- Pumps water at 159 bar; three per pump, 150,000 a year.
- Driven at one end by a flat, hardened plate tilted 5.6°, which wobbles but does not spin. Stroke 4.9 mm at 3,450 rpm.
- Datum: the driven end at its rearmost point.
- A reamed 15 mm aluminium guide runs from 16.2 to 46.2 mm, in oil. An oil seal follows, then a water seal from 57.2 to 62.2 mm. Both seals suit a 15 mm shaft.
- The pressure chamber ends at 74.2 mm.
- A return spring pushes through a snap-on clip of 1.21 mm sheet with a 12 mm bore, its near face 3.5 mm from the driven end. The spring gives at least 60 N.
- Oil at one end, fresh water and detergent traces at the other.

Water pushes back with 15.9 MPa × 176 mm² = 2.8 kN, all through one contact on a tilted plate. A flat end would ride on its edge, so the driven end is a sphere of 40 mm radius. Contact then sits 40 × sin 5.6° = 3.9 mm off centre, safely on the face, with a Hertz pressure of about 1,650 MPa. A 15 mm radius would nearly double that pressure, and an 80 mm radius would move contact past the rim.

This needs hard steel that also resists water: 420 stainless, turned, hardened to 52 HRC, then ground on crown and body to 14.97 mm for guide and seals.

At 65 mm long, the piston's full diameter still reaches 1.3 mm past the water seal at the rearmost point. At the front it stops 4.3 mm short of the chamber's end. A 1.5 mm taper leads it through the seals. The 12 mm neck, 1.3 mm wide, takes the clip.

The part in FreeCAD (millimetres):

```python
"""Piston."""

import FreeCAD as App
import Part
from FreeCAD import Vector
from math import sqrt

PISTON_D = 15
CROWN_R = 40
PISTON = [(PISTON_D - 0.03, 3.5), (12, 1.3), (PISTON_D - 0.03, 58.7), ((PISTON_D - 0.03, 14), 1.5)]


def crown(r):
    """The point (radius, z) of the domed crown at radius r."""
    return Vector(r, 0, CROWN_R - sqrt(CROWN_R**2 - r**2))


(d, land), (groove_d, groove), (_, skirt), ((_, end_d), lead) = PISTON
r = d / 2

# A half section (radius, z) revolved about Z.
dome = Part.Arc(Vector(0, 0, 0), crown(r / 2), crown(r)).toShape()
outline = Part.makePolygon([
    crown(r),
    Vector(r, 0, land),
    Vector(groove_d / 2, 0, land),
    Vector(groove_d / 2, 0, land + groove),
    Vector(r, 0, land + groove),
    Vector(r, 0, land + groove + skirt),
    Vector(end_d / 2, 0, land + groove + skirt + lead),
    Vector(0, 0, land + groove + skirt + lead),
    Vector(0, 0, 0),
])
section = Part.Face(Part.Wire([dome] + outline.Edges))
result = section.revolve(Vector(0, 0, 0), Vector(0, 0, 1), 360)

Part.show(result)
```
